The spray boom of a drone hangs from a round rail on the landing gear. A clamp in two halves grips the rail: the lower half carries the boom, and this is the upper one.

Datum: the rail's centre line, z upward.
- Rail: 15 mm diameter, painted.
- Lower half: 34 mm long across the rail and 24 mm wide along it. Its flat top lies at z = -0.5, with M3 threads at 12 mm to each side of the rail's centre.
- M3 x 16 cap screws go in from above, heads 5.5 mm across and 3 mm high.
- The boom's weight turns the clamp about the rail with 0.7 N m. It must hold at least 2 N m, yet slip below 20 N m, so that a knock from above or below doesn't bend the boom.
- Hoses hang near it: no sharp edges or standing heads.
- 200 a year, for wet work.

The grip must lie between 2 and 20 N m. Two M3 screws at about 1.2 kN each press the halves together with 2.4 kN. At a friction of 0.15 on both sides of a 7.5 mm radius, that holds 2 x 0.15 x 2,400 x 0.0075 = 5.4 N m.

The cap is a block of 34 x 24 x 11 mm, to match the lower half. Its split face lies 0.5 mm above the rail's centre, so a 1 mm gap stays between the halves and the screws always press on the rail. Over the rail 4 mm of metal remain.

The screws sit in 6 mm counterbores with their seats 5.5 mm above the split face. Their heads end 2.5 mm under the top. Upper corners of 5.5 mm radius keep the hoses from chafing.

I mill it from 6061: the profile from the side, then the holes from above. Tumbling breaks the edges, and anodising protects it.

CAD program (CadQuery, mm):

```python
"""Clamp cap. Its split face is z = 0."""

import cadquery as cq

CLEAR = {3: 3.4, 4: 4.5, 5: 5.5, 6: 6.6}  # clearance holes
COUNTERBORE_D = 6
SLIT = 1
RAIL_D = 15
CLAMP_L = 34
CLAMP_W = 24
CLAMP_SCREW_X = 12
CLAMP_CAP_H = 11
CLAMP_CAP_SEAT = 5.5

rail = (
    cq.Workplane("XZ", origin=(0, 0, -SLIT / 2))
    .circle(RAIL_D / 2)
    .extrude(CLAMP_W / 2, both=True)
)

cap = (
    cq.Workplane("XY")
    .box(CLAMP_L, CLAMP_W, CLAMP_CAP_H, centered=(True, True, False))
    .edges("|Y and >Z")
    .fillet(CLAMP_CAP_H - CLAMP_CAP_SEAT)
    .cut(rail)
    .faces(">Z")
    .workplane(origin=(0, 0, CLAMP_CAP_H))
    .pushPoints([(s * CLAMP_SCREW_X, 0) for s in (1, -1)])
    .cboreHole(CLEAR[3], COUNTERBORE_D, CLAMP_CAP_H - CLAMP_CAP_SEAT)
)

result = cap
```
